A hose connector screws onto the spout of a garden tap, and this ring seals between them. Take the connector's flat floor as datum.

The floor has a 14 mm waterway through it and lies in a round recess, 24.8 mm across and 1.3 mm deep. Above the recess comes a groove, 26.6 mm across and 1 mm high, and then, from 2.3 mm above the floor, the connector's G 3/4 thread, 24.1 mm at its crests. The spout's end is a flat face from 14 to 23.8 mm in diameter, and it stands 1.7 mm above the floor when the connector is hand-tight. People take the connector off and put it back, and the ring should stay in it meanwhile.

It sees water at 16 bar, 25 at test, and up to 60 °C after standing in the sun. One per tap, 100,000 a year; it should cost no more than a few cents.

EPDM stands hot water and weather, and a flat ring can be cut from strip on a steel-rule die, which keeps it at cents.

The thickness is 2 mm. Hand-tight, the 1.7 mm gap squeezes it by 0.3 mm, or 15%: enough to seal, and light enough for fingers.

The outside is 24.7 mm. That drops into the 24.8 mm recess, yet is 0.6 mm more than the thread's crests, so the ring is pushed in past the thread and stays there when the connector comes off. The hole is 15 mm, which keeps the rubber's edge 0.5 mm back from the waterway all round. The ring is then 4.85 mm wide, stiff enough to cut cleanly and lie flat, and the spout's face covers 4.4 mm of that width.

The part in CadQuery (millimetres):

```python
"""Outlet washer."""

import cadquery as cq

WASHER_D = 24.7
WASHER_ID = 15
WASHER_T = 2

result = (
    cq.Workplane("XY")
    .circle(WASHER_D / 2)
    .circle(WASHER_ID / 2)
    .extrude(WASHER_T)
)
```
